The heater space under a vacuum pump holds live 480 V terminals and is open at the bottom. This piece closes it. Heights are from the lower edge of the pump's round skirt.
- Skirt: 542.5 mm inside diameter.
- Six hexagon posts, 19 mm across flats, end at height 5.5, on a radius of 211.9 mm, 60° apart. Each has an M5 thread in its end.
- Live terminals end at height 12.2; nothing may rise toward them.
- The pump may be set down on its skirt, so nothing may stick out below it.
- The cover must be earthed through the posts, and come off from below with a hand tool.
- Warm and dry; no load but a push by hand.
- 150 a year.

Only 5.5 mm lies between the posts and the floor, so this is a flat disc with sunk screws. At 536 mm across it has 3.25 mm a side in the skirt. It stays 6.7 mm below the terminals.

The thickness comes from the screws. An M5 countersunk head has a cone 3.1 mm high, and sunk flush in 3 mm of sheet it would bottom on the post before it held the cover. So I open the countersinks to only 10.2 mm. The 11.2 mm heads then stand 0.5 mm proud, pull on the sheet, and still sit 2 mm inside the skirt's edge.

The disc is laser cut from mild steel sheet, then the six holes are drilled 5.5 mm and countersunk. The countersinks stay free of paint, so the screws earth the cover.

The part in CadQuery (millimetres):

```python
"""Bottom cover, drawn upside down: z = 0 is its underside, 2.5 mm above the skirt's lower edge, and z points down."""

import math

import cadquery as cq

HOUSING_AZ = 72
STUDS = [(118, 0), (200, 70), (200, -70)]
PLATE_D = 536
BOTTOM_T = 3
SINK_D = 10.2
CLEAR = {2: 2.4, 4: 4.5, 5: 5.5, 6: 6.6, 25: 25.5}  # clearance holes
POST_X, POST_Y = STUDS[2]
POST_R = math.hypot(POST_X, POST_Y)
POST_AZ = HOUSING_AZ + math.degrees(math.atan2(POST_Y, POST_X))

cover = (
    cq.Workplane("XY")
    .circle(PLATE_D / 2)
    .extrude(-BOTTOM_T)
    .polarArray(POST_R, -POST_AZ, 360, 6)  # seen from below
    .cskHole(CLEAR[5], SINK_D, 90)
)

result = cover
```
